A robot's first joint ends its swing against two posts on the base; this is that post. 1,000 are needed a year.

- Seat: bore Ø18, 22 mm deep from the deck, with an M12 thread from there to 39 mm below the deck. It is cut in a Ø34 boss of the base, which is cast aluminium A356.
- Striker: an Ø18 screw head in rubber, hanging from the arm. It spans 5 to 17 mm above the deck and moves sideways.
- The arm's underside passes 17 mm above the deck.
- Load: up to 50 kN sideways in a crash at full speed. The post may bend then and is replaced from above with hand tools.
- Dry hall; the upper end is in view.

A crash load of 50 kN and a quick change afterwards call for a plain steel pin with its own thread. It is turned from C45 in one piece.

The head rises 14 mm above the deck. That leaves 3 mm under the arm and gives the striker 9 mm of contact, centred 9.5 mm up. At 50 kN the root sees 50,000 × 9.5/(17.96³/6) = 492 MPa over the fully plastic section, so the post bends there and takes up energy. The brief allows that.

The Ø17.96 shank fills the 22 mm seat and passes the side load to it. Cut straight into the casting, the seat doesn't hold 50 kN: at the most even spread its upper 13.8 mm push back and its lower 8.2 mm push the other way, with 50,000/(18 × (13.8 − 8.2)) = 496 MPa. Cast A356 yields near 200 MPa, so a crash at full speed would spoil the base as well as the post. The base's designer is therefore asked for a pressed-in steel bush of Ø26, 47 mm long, with seat and thread cut in it, and for a boss of Ø46 round it, as deep as the bush. This boss stands 3.5 mm out of the base's side. Inside the base it needs room, so the designer of the coupler bracket, which passes between the two posts' bosses, is asked to narrow its neck from 54 to 42 mm. The bush takes the post's 496 MPa, so it is of 42CrMo4, quenched and tempered, which yields near 750 MPa. The recess for the base's top plate, 2 mm deep, comes within 10 mm of the post's axis and is milled into the bush's rim too. On the casting the same sum then gives 50,000/(26 × (31 − 16)) = 128 MPa, or 50,000/(26 × (29.25 − 15.75)) = 142 MPa if the top 2 mm carry nothing. That pressure pulls on the boss's 10 mm of wall at either side of the bush with 142 × 26/(2 × 10) = 185 MPa, which is close to yield. So a base with its bush must first take 50 kN on a post without a crack in boss or post. The bush keeps the seat's sizes, so the post needs no other form. The M12 stud, 15 mm long, holds the post down. A relief of Ø9.4 × 3 under the shoulder lets the shank seat fully. A 6 mm hexagon socket takes the key. Its hole ends 7 mm above the deck, so the loaded root stays solid.

The part in CadQuery (millimetres):

```python
"""Stop post."""

import math
import cadquery as cq

PLAY = 0.04  # off a pilot's diameter
EDGE = 0.5  # lead-in chamfer
POST_D = 18
POST_H = 14
POST_SHANK = 22
POST_THREAD, POST_STUD, POST_RELIEF, POST_SOCKET = 12, 15, (9.4, 3), (6, 5)

POST_HOLE = POST_SOCKET[1] + 2  # room for the chips of the socket

stud = (
    cq.Workplane("XY", origin=(0, 0, -POST_SHANK - POST_STUD))
    .circle(POST_THREAD / 2)
    .extrude(POST_STUD - POST_RELIEF[1])
    .faces("<Z")
    .edges()
    .chamfer(EDGE)
    .faces(">Z")
    .workplane()
    .circle(POST_RELIEF[0] / 2)
    .extrude(POST_RELIEF[1])
)

post = (
    cq.Workplane("XY", origin=(0, 0, -POST_SHANK))
    .circle((POST_D - PLAY) / 2)
    .extrude(POST_SHANK + POST_H)
    .faces("<Z or >Z")
    .edges()
    .chamfer(EDGE)
    .union(stud)
    .faces(">Z")
    .workplane()
    .hole(POST_SOCKET[0], POST_HOLE)
)

socket = (
    cq.Workplane("XY", origin=(0, 0, POST_H - POST_SOCKET[1]))
    .polygon(6, 2 * POST_SOCKET[0] / math.sqrt(3))
    .extrude(POST_SOCKET[1])
)

result = post.cut(socket)
```
